Please design the outline and holes of a carrier board; the circuit, four PCIe lanes and a 3.3 V supply, follows separately. Datum: plug tip x 0, case centreline y 0, in mm.

- Plug, underneath: 1.4 pegs at x 9, y −16.3 and 25.9. Its housing rises past the board's underside up to x 4.9, y −16.5 to 26.1. It pushes back with 59 N.
- Socket, on top: pegs at x 16.95, 1.0 at y −22.4 and 1.5 at y −2.4.
- Standoff spigot: 2.8, at (95.2, −12.4).
- M2 screws: (7, −22), (9.4, 29.4), (94.3, ±26.4).
- Case walls: x 2.2 and 98.6, y ±33.4.
- Corner posts: radius 2.6 at x 4.4 and 96.4, y ±31.2, solid to the corner.
- Side ledges: x 16.9 to 31.5, inwards to y ±32.6.
- M3 tray screws may come up at x 14 and 90.6, y ±30.9.

The board goes in tilted, rear end up, 2.6 behind its place, then slides forward and down. Yearly need: 20,000.

FR4, 1 mm thick, takes the plug's push on its two peg holes at 59 / (2 x 1.4 x 1) = 21 MPa, even if the solder carries nothing. The blank measures 95.3 x 66 mm and clears the case walls by at least 0.3 mm.

The front edge is cut back to x 5.3 beside the plug, 0.4 mm behind the raised part of its housing. Corner cuts of 3 mm radius clear the posts by 0.4 mm. The side reliefs for the ledges start at x 12.4, 4.5 mm ahead of them, so the board can go in 2.6 mm too far back and slide home.

Round-ended reliefs at the front and cut corners at the rear let an overlong tray screw pass. Holes are 2.2 mm for the M2 screws, 3 mm for the spigot and 0.1 mm over size for the pegs. Four slots, 4.6 mm wide, complete the routed outline.

The part in CadQuery (millimetres):

```python
"""Board."""

import cadquery as cq

length = 100.4
length_margin = 0.3
mount_xs = (14, 90.6)
front_x, rear_x = 0.7, length - length_margin
case_x = (rear_x + front_x) / 2
notch_x = 24.2
ledge_l, ledge_w = 14, 0.9
opening_w = 45
lid_hole_span = (92, 62.4)
board_t = 1
board_front, board_rear, board_w, board_r = 3, 98.3, 66, 0.8
post_relief = 3
board_screws = [(7, -22),
                (9.4, 29.4), (94.3, -26.4),
                (94.3, 26.4)]
screw_hole_d = 2.2
relief_x, relief_w, relief_y = 14.4, 4.8, 28.3
rear_relief_y = 28.8  # a long tray screw passes the board at the rear holes too
slot_w = 4.6
slots = [(33, -20.8, 14), (61, -20.8, 13), (80.5, -20.8, 8), (33.3, 19, 13.6)]  # x, y, length
plug_y = 4.8
tongue_l = 4.9
plug_peg_x = 9
plug_peg_span = 42.2
plug_peg_hole_d = 1.5
card_l = 80
card_end_x, card_y = 95.2, -12.4
card_x = card_end_x - card_l
card_in = 1.75
socket_x = card_x + card_in
socket_pegs = [(-10, 1.1), (10, 1.6)]  # y, hole
spigot_hole_d = 3
lid_holes = [(sx * lid_hole_span[0] / 2, sy * lid_hole_span[1] / 2) for sx, sy in ((-1, -1), (1, -1), (1, 1), (-1, 1))]
posts = [(case_x + x, y) for x, y in lid_holes]


def rounded_block(x, y, size_x, size_y, r):
    """A block as thick as the board, centred on (x, y), with round upright edges."""
    return (
        cq.Workplane("XY")
        .box(size_x, size_y, board_t, centered=(True, True, False))
        .edges("|Z")
        .fillet(r)
        .translate((x, y, 0))
    )


def corner_block(x, y, r, reach=12):
    """A square with round corners that runs from round (x, y) out into the nearest corner of the case."""
    shift = reach / 2 - r
    return rounded_block(x + (shift if x > case_x else -shift), y + (shift if y > 0 else -shift), reach, reach, r)


def board_blank():
    """The board with its outline and slots, before the round holes."""
    blank = (
        cq.Workplane("XY")
        .box(board_rear - board_front, board_w, board_t, centered=(False, True, False))
        .translate((board_front, 0, 0))
    )
    for x, y in posts:
        blank = blank.cut(corner_block(x, y, post_relief))
    blank = blank.cut(
        rounded_block(0, plug_y - (opening_w + 1) / 2 + board_w / 2, 2 * (tongue_l + 0.4), board_w, board_r)
    )
    for side in (-1, 1):
        edge_y = side * board_w / 2
        blank = blank.cut(rounded_block(notch_x - 2, edge_y, ledge_l + 5.6, 2 * ledge_w, board_r))
        relief = (
            cq.Workplane("XY")
            .center(relief_x, edge_y)
            .slot2D(board_w - 2 * relief_y, relief_w, 90)
            .extrude(board_t)
        )
        blank = blank.cut(relief)
        blank = blank.cut(
            rounded_block(board_rear, edge_y, 2 * (board_rear - mount_xs[1]) + relief_w,
                          board_w - 2 * rear_relief_y, board_r)
        )
    for x, y, slot_l in slots:
        blank = blank.cut(rounded_block(x, y, slot_l, slot_w, 0.5))
    return blank


def board_holes():
    """x, y and diameter of the holes for screws, pegs and the standoff."""
    return ([(x, y, screw_hole_d) for x, y in board_screws] + [(card_end_x, card_y, spigot_hole_d)]
            + [(plug_peg_x, plug_y + side * plug_peg_span / 2, plug_peg_hole_d) for side in (-1, 1)]
            + [(socket_x, card_y + y, d) for y, d in socket_pegs])


board = board_blank()
for x, y, d in board_holes():
    board = board.cut(cq.Workplane("XY").moveTo(x, y).circle(d / 2).extrude(board_t))

result = board
```
